A two-wheeled flying toy of 34.5 g falls over when it stands. One support on each side should stop that, with the same piece left and right: 400,000 a year.

Datum: the floor, and the toy's middle plane. The body's side is flat, 6.8 mm out. It has two sockets in soft PP, 35.4 mm apart and 11.1 mm above the floor, 1.8 mm across and 2.2 mm deep. The piece must go in with one push and stay in.

The wheels carry the toy. The support should meet the floor 30 to 40 mm out, and only when the toy leans by less than 1°. It may slide on the floor but not catch. Propellers turn overhead, so stay below 15 mm.

Design for a tilted landing with 1 N upward on one support. In a fall from 1 m it may bend until other parts touch, but it mustn't snap. Keep it as light as you can.

Light, tough and harder than the PP sockets: that points to PA6, injection moulded. Two pegs of 1.89 mm press into the 1.8 mm holes. Each has two saw-tooth barbs, 2.02 mm across, that bite into the softer wall. A 3.8 mm flange stops each peg.

From the pegs two struts converge on a shoe centred 33.7 mm out. Thinner cross braces would save little, so all bars are 1 mm wide and form triangles that resist racking. The shoe is an ellipse of 15.6 x 7.6 mm with a rounded underside, so it slides. It hangs 0.2 mm above the floor, and the toy leans only about 0.3° before it touches.

The struts are weakest near the flange, where they are 1.5 mm thick. There 1 N acts on a lever of about 25 mm, which is 29 mm along each slanted strut: 0.5 x 29 / (1 x 1.5² / 6) = 39 MPa. That is about half the yield of dry PA6, but close to that of PA6 that has taken up moisture, so both this landing and the 1 m fall need a test.

CAD program (build123d, mm):

```python
"""Skid. The left skid, about its own middle; the right one is the same piece turned half round."""

import math
from build123d import *

FRAME_HALF = 6.8
SKID_ROOT_X = 17.7
SKID_ROOT_Z = 11.1
SKID_PEG_D = 1.8
SKID_FLANGE_D = 3.8
SKID_APEX, SKID_HUB_OUT, SKID_BRACES_OUT, SKID_BAR = (3.5, 33), 24.4, (20.5, 29.6), 1.0
SKID_TOP, SKID_UNDER = [(20, 8.3), (31.5, 3.0), (34, 2.5)], [(19.6, 6.7), (29.4, 1.3)]  # out, z
SHOE_OUT, SHOE_SIZE, SHOE_Z = 33.7, (15.6, 7.6), (0.2, 1.5)
TIGHT = 0.09
BARBED = 0.22
DOOR_HALF = 4.6


def at(x, out, z):
    return Vector(x, -out, z)


def outline(points, smooth=0.0):
    with BuildSketch() as sketch:
        with BuildLine():
            if smooth:
                FilletPolyline(*points, radius=smooth, close=True)
            else:
                Polyline(*points, close=True)
        make_face()
    return sketch.sketch.face()


def across(points, reach=30):
    """An outline (out, z), drawn along x."""
    return Solid.extrude(Face(Wire.make_polygon([at(-reach, out, z) for out, z in points])), Vector(2 * reach, 0, 0))


def post(x, z, d, start, end, taper=0.0):
    """A round along y, square to the body's side, d across at its start."""
    plane = Plane(at(x, start, z), x_dir=(1, 0, 0), z_dir=(0, -math.copysign(1, end - start), 0))
    length = abs(end - start)
    return Solid.make_cone(d / 2, d / 2 - length * math.tan(math.radians(taper)), length, plane) if taper else Solid.make_cylinder(d / 2, length, plane)


def bar(a, b, thickness):
    """The plan of a straight bar."""
    n = (Vector(*b) - Vector(*a)).normalized().cross(Vector(0, 0, thickness / 2))
    return [tuple(Vector(*p) + n * way)[:2] for p, way in ((a, 1), (b, 1), (b, -1), (a, -1))]


SKID_FACE = FRAME_HALF + 0.02


def skid_peg(x):
    """Two saw-tooth barbs, which bite into the body's softer socket."""
    r, tooth, end = (SKID_PEG_D + TIGHT) / 2, (SKID_PEG_D + BARBED) / 2, SKID_FACE - DOOR_HALF
    with BuildPart() as peg:
        with BuildSketch(Plane(at(x, SKID_FACE, SKID_ROOT_Z))):
            Polygon((0, -0.5), (r, -0.5), (r, 0.9), (tooth, 0.9), (r, 1.45), (tooth, 1.45), (r, end - 0.3), (r - 0.2, end), (0, end), align=None)
        revolve(axis=Axis(at(x, SKID_FACE, SKID_ROOT_Z), (0, 1, 0)))
    return peg.part


root, apex = (SKID_ROOT_X, SKID_FACE + 0.6), SKID_APEX
on_strut = lambda out: (root[0] + (apex[0] - root[0]) * (out - root[1]) / (apex[1] - root[1]), out)
bars = [(root, apex), (apex, (0, apex[1])), *(((0, SKID_HUB_OUT), on_strut(out)) for out in SKID_BRACES_OUT)]
with BuildPart() as skid:
    with BuildSketch():
        for way in (-1, 1):
            for a, b in bars:
                add(outline(bar((way * a[0], -a[1]), (way * b[0], -b[1]), SKID_BAR)))
            with Locations((way * apex[0], -apex[1])):
                Circle(SKID_BAR / 2 + 0.03)
        with Locations((0, -SKID_HUB_OUT)):
            Circle(SKID_BAR * 0.75)
    extrude(amount=15)
    add(across([(SKID_FACE, SKID_ROOT_Z + 0.8), (SKID_FACE + 2, SKID_ROOT_Z + 0.8), *SKID_TOP, (SKID_TOP[-1][0], SKID_UNDER[-1][1]), *SKID_UNDER[::-1], (SKID_FACE + 2, SKID_ROOT_Z - 0.8), (SKID_FACE, SKID_ROOT_Z - 0.8)]), mode=Mode.INTERSECT)
    for x in (-SKID_ROOT_X, SKID_ROOT_X):
        add([post(x, SKID_ROOT_Z, SKID_FLANGE_D, SKID_FACE, SKID_FACE + 1, 6), skid_peg(x)])
    low, high = SHOE_Z
    for z, shrink in ((low, 2.4), (low + 0.5, 0.8), (SKID_UNDER[-1][1], 0), (high, 0.15)):
        with BuildSketch(Plane.XY.offset(z)):
            with Locations((0, -SHOE_OUT)):
                Ellipse(SHOE_SIZE[0] / 2 - shrink, SHOE_SIZE[1] / 2 - shrink)
    loft(ruled=True)

result = skid.part
```
